Two swivel castors, 100 mm high, carry the front of a 143 kg towing vehicle, and this plate joins them to the side walls. Take the midpoint between the castors as datum, y rearward. The walls' inner faces are at x ±177 and they are 3 mm thick. Each castor, at x ±105, has four M8 bolts on 51.5 × 61.5 mm. An electrical plate stands above on M5 screws at (±162, -65) and (±162, 125), and a sensor bracket hangs below on M5 screws at (±60, 100). Behind, a gearmotor 56 mm wide has its front face at y 133. When the drive wheels are lifted, each castor carries 314 N. 300 are needed a year.

Eight M8 threads settle the thickness: 8 mm of S235 gives each a full diameter of thread, so bolts go in from below without nuts. The outline is laser-cut, and the holes are tapped once the plate is welded in.

It spans wall to wall, from y -80 to 135. Two 40 mm tabs a side pass through the walls, so they locate the plate and carry the load before any weld does. A notch 72 wide and 8 deep in the rear edge keeps 6 mm from the gearmotor.

An 80 × 120 opening in the middle takes out 0.6 kg. The weakest section there is 87 mm wide. With 314 N acting 72 mm from the wall it sees 23 N m, or 24 MPa, so the plate could spare that metal.

CAD program (build123d, mm):

```python
"""Castor plate."""

from build123d import *

WALL = 3
HEAVY = 8
WIDTH = 360
HALF = WIDTH / 2
INNER = HALF - WALL
TAB_L = 40
CASTOR_X = 105
CASTOR_Y = 255
CASTOR_PITCH = (51.5, 61.5)
CASTOR_PLATE_Y = (175, 390)
MARKER_SCREWS = [(-60, 355), (60, 355)]
PIN_Y = 495
MOTOR_NOTCH = (36, 382)  # half width of the gearmotor's notch, and its front edge as counted from the vehicle's front, like CASTOR_Y
TRAY_PLATE_AT = (0, 285)
TRAY_PLATE_PITCH = (324, 190)


def grid(pitch, about=(0, 0)):
    return [(about[0] + s * pitch[0] / 2, about[1] + t * pitch[1] / 2) for s in (-1, 1) for t in (-1, 1)]


def behind(y0, points):
    """The points as seen from an origin at y0."""
    return [(x, y - y0) for x, y in points]


def area(x0, y0, x1, y1, radius=0, mode=Mode.ADD):
    """A rectangle between two corners."""
    with Locations(((x0 + x1) / 2, (y0 + y1) / 2)):
        if radius:
            RectangleRounded(abs(x1 - x0), abs(y1 - y0), radius, mode=mode)
        else:
            Rectangle(abs(x1 - x0), abs(y1 - y0), mode=mode)


def circles(points, d):
    with Locations(*points):
        Circle(d / 2, mode=Mode.SUBTRACT)


CASTOR_TABS = (CASTOR_PLATE_Y[0] + 55, CASTOR_PLATE_Y[1] - 55)


def cross_member(y0, y1, tabs=()):
    """A plate from wall to wall, with its tabs."""
    area(-INNER, y0, INNER, y1)
    for y in tabs:
        area(-HALF, y - TAB_L / 2, HALF, y + TAB_L / 2)


CASTOR_BOLTS = [p for s in (-1, 1) for p in grid(CASTOR_PITCH, (s * CASTOR_X, 0))]
MOUNT_SCREWS = grid(TRAY_PLATE_PITCH, TRAY_PLATE_AT)

with BuildPart() as plate:
    with BuildSketch():
        cross_member(CASTOR_PLATE_Y[0] - CASTOR_Y, CASTOR_PLATE_Y[1] - CASTOR_Y, [y - CASTOR_Y for y in CASTOR_TABS])
        area(-40, -45, 40, 75, 12, Mode.SUBTRACT)
        area(-MOTOR_NOTCH[0], MOTOR_NOTCH[1] - CASTOR_Y, MOTOR_NOTCH[0], PIN_Y - CASTOR_Y, 4, Mode.SUBTRACT)
        circles(CASTOR_BOLTS, 8)
        circles(behind(CASTOR_Y, MOUNT_SCREWS + MARKER_SCREWS), 5)
    extrude(amount=HEAVY)

result = plate.part
```
